- Floor and back of a small basket that tips over under water and drops what it holds.
- Datum: the hinge's axis; x forward, z up.
- The frame's two sides are struts 6 mm thick, their outer faces 178 mm apart. Their centre lines run through (-124, 72), (-137, 14), (-108, -7.5) and (-12, 9). The net lies on their outside.
- At the last point an 8 mm square bar joins the sides, its underside flush with the struts'. Cable ties 3.6 mm wide go round it at 0, ±26 and ±62 mm from the middle.
- Separate panels close the two ends.
- Contents: up to 0.5 kg, pieces of 10 mm and larger. Water must drain through quickly.
- Chlorinated pool water.
- One a year.

One flat blank can cover all three runs of the frame, so there is no seam where the load lies. It is laser cut from plain polyethylene sheet 0.5 mm thick and folded hot over a form, by 66 degrees at the rear corner and 46 degrees at the lowest one. The folds follow the struts' 3 mm radius.

The meshes are hexagons 5.5 mm across flats at a pitch of 7. They hold back 10 mm pieces and let water through as the basket swings.

At the front bar a 13.6 mm hem stays unmeshed. It has five slots of 2 x 5 mm, one for each tie, so the ties pull on solid sheet. Along the sides the net is laced to the struts through its meshes.

CAD program (CadQuery, mm):

```python
"""Back net."""

import math
import cadquery as cq

HINGE_X = 263
HINGE_Z = 243
PEAK = (139, 315)
ELBOW = (126, 257)
KEEL = (155, 235.5)
LIP = (251, 252)
BASKET_Y = 86
STRUT = 6
LIP_BAR = 8
NET_T, MESH_PITCH, MESH_HOLE = 0.5, 7, 5.5
TIE_Y = (-26, 26)
DARK_TIE_Y = (-62, 0, 62)
Y = cq.Vector(0, 1, 0)


def from_hinge(p):
    return cq.Vector(p[0] - HINGE_X, 0, p[1] - HINGE_Z)


NET_NODES = [from_hinge(p) for p in (PEAK, ELBOW, KEEL, LIP)]
NET_WAYS = [(b - a).normalized() for a, b in zip(NET_NODES, NET_NODES[1:])]
NET_HALF = BASKET_Y + STRUT / 2


def mesh_holes(x0, x1, y0, y1):
    """Centres of the hexagonal meshes that fit in a rectangle."""
    rise, r = MESH_PITCH * math.sqrt(3) / 2, MESH_HOLE / math.sqrt(3)
    columns, rows = int((x1 - x0 - 2 * r) / rise) + 1, int((y1 - y0 - MESH_HOLE) / MESH_PITCH) + 1
    x, y = (x0 + x1 - (columns - 1) * rise) / 2, (y0 + y1 - (rows - 1) * MESH_PITCH) / 2
    return [(x + i * rise, y + (k + i % 2 / 2) * MESH_PITCH) for i in range(columns) for k in range(rows - i % 2)]


def net_panel(k, run):
    """One of the three flat runs of the net's back, from x = 0; the last has a hem with slots for the ties."""
    length = (NET_NODES[k + 1] - NET_NODES[k]).Length + (k == 2) * LIP_BAR / 2
    hem = LIP_BAR + 3 if k == 2 else 0
    panel = cq.Workplane(run).moveTo(length / 2, 0).rect(length, 2 * NET_HALF)
    if hem:
        panel = panel.pushPoints([(length - LIP_BAR - 0.9, y) for y in TIE_Y + DARK_TIE_Y]).rect(2, 5)
    centres = mesh_holes(1.5 * (k == 0) + 0.3, length - hem - 0.3, 2 - NET_HALF, NET_HALF - 2)
    return panel.pushPoints(centres).polygon(6, 2 * MESH_HOLE / math.sqrt(3)).extrude(NET_T)


result = cq.Workplane()
for k, (node, way) in enumerate(zip(NET_NODES, NET_WAYS)):
    out = Y.cross(way)
    run = cq.Plane(origin=node + out * (STRUT / 2), xDir=way, normal=out)
    result = result.union(net_panel(k, run))
    if k:
        bend = (
            cq.Workplane(cq.Plane(origin=node, xDir=Y, normal=way))
            .moveTo(0, -(STRUT + NET_T) / 2)
            .rect(2 * NET_HALF, NET_T)
            .revolve(math.degrees(NET_WAYS[k - 1].getAngle(way)), (0, 0, 0), (1, 0, 0))
        )
        result = result.union(bend)
```
